A diesel engine slides along a flat steel deck to tighten its drive belts. One M12 screw draws it along, and this part is the fixed point that the screw's head pulls against.

Datum: the midpoint between two Ø9 holes in the 4 mm deck, 176 mm apart across the machine.
- The screw runs lengthwise, 48 mm above the deck and 86 mm to one side of the datum. Its height may be out by 5 mm either way.
- The Ø24 washer under its head bears 21 mm from the hole line, on the engine's side of that line. It bears on the face that looks away from the engine.
- The screw pulls toward the engine with 800 N.
- The deck is flat for 139 mm to each side and ends 20 mm beyond the hole line, away from the engine.
- It works in an open farm shed.
- 1,000 are needed a year.

An 800 N pull, 48 mm above a flat deck, calls for an angle: an upright for the screw and a foot for the bolts. I cut it by laser from 5 mm S235 and fold it once, which needs no special tool. It is then painted, as bare S235 would rust in an open shed.

The foot is 38 mm deep and points away from the engine, under the screw's head. The pull tips the bracket about the start of its flat sole, 16 mm from the bolts. So the bolt below the screw holds nearly 800 × 48/16 = 2.4 kN, or 66 N/mm² in an M8. If only 60 mm of the 208 mm width carries the 38 N m at the bend, the stress is 154 N/mm², below the 235 at which S235 yields.

The screw passes an upright slot of 28 × 14 mm, which gives it 8 mm up or down. The upright ends at 70 mm, 8 mm above the slot, with R6 corners.

The part in OpenSCAD (millimetres):

```openscad
// Tension bracket. The origin lies on the deck, 26 mm from the brief's datum toward the engine;
// x points away from the engine and z up. DECK and SCREW_Z are heights above the ground.

$fn = 96;

BASE_H = 54;
WHEEL_D = 110;
AXLE_D = 16;
AXLE_SEAT = 2;
DECK = WHEEL_D / 2 + AXLE_D / 2 - AXLE_SEAT + BASE_H;
BRACKET_L = 208;
BRACKET_H = 70;
BRACKET_FOOT = 38;
BRACKET_T = 5;
BRACKET_SLOT = [28, 14];
BRACKET_BOLTS = [for (y = [-88, 88]) [26, y]];
RAIL_GAUGE = 172;
SCREW_Z = 163;

t = BRACKET_T;
half = BRACKET_L / 2;
corner_r = 6;
eps = 0.01;

// The area above and in front of the bend, inset by d from the outer faces
module bend_area(d, over = 0) {
    hull() {
        translate([2 * t, 2 * t])
            circle(r = 2 * t - d);
        translate([2 * t, d])
            square([BRACKET_FOOT - 2 * t + over, BRACKET_H - d + over]);
        translate([d, 2 * t])
            square([BRACKET_FOOT - d + over, BRACKET_H - 2 * t + over]);
    }
}

// L section, x along the foot and y up
module section() {
    difference() {
        bend_area(0);
        bend_area(t, eps);
    }
}

// Front view with the rounded top corners, x along the bracket and y up
module front() {
    hull() {
        translate([-half, -eps])
            square([BRACKET_L, BRACKET_H / 2]);
        for (side = [-1, 1])
            translate([side * (half - corner_r), BRACKET_H - corner_r])
                circle(r = corner_r);
    }
}

module slot(size) {
    hull()
        for (side = [-1, 1])
            translate([0, side * (size[0] - size[1]) / 2])
                circle(d = size[1]);
}

difference() {
    intersection() {
        rotate([90, 0, 0])
            linear_extrude(BRACKET_L + 2 * eps, center = true)
                section();
        translate([-eps, 0, 0])
            rotate([90, 0, 90])
                linear_extrude(BRACKET_FOOT + 2 * eps)
                    front();
    }

    translate([-eps, -RAIL_GAUGE / 2, SCREW_Z - DECK])
        rotate([90, 0, 90])
            linear_extrude(t + 2 * eps)
                slot(BRACKET_SLOT);

    for (p = BRACKET_BOLTS)
        translate([p[0], p[1], -eps])
            cylinder(h = t + 2 * eps, r = 9 / 2);
}
```
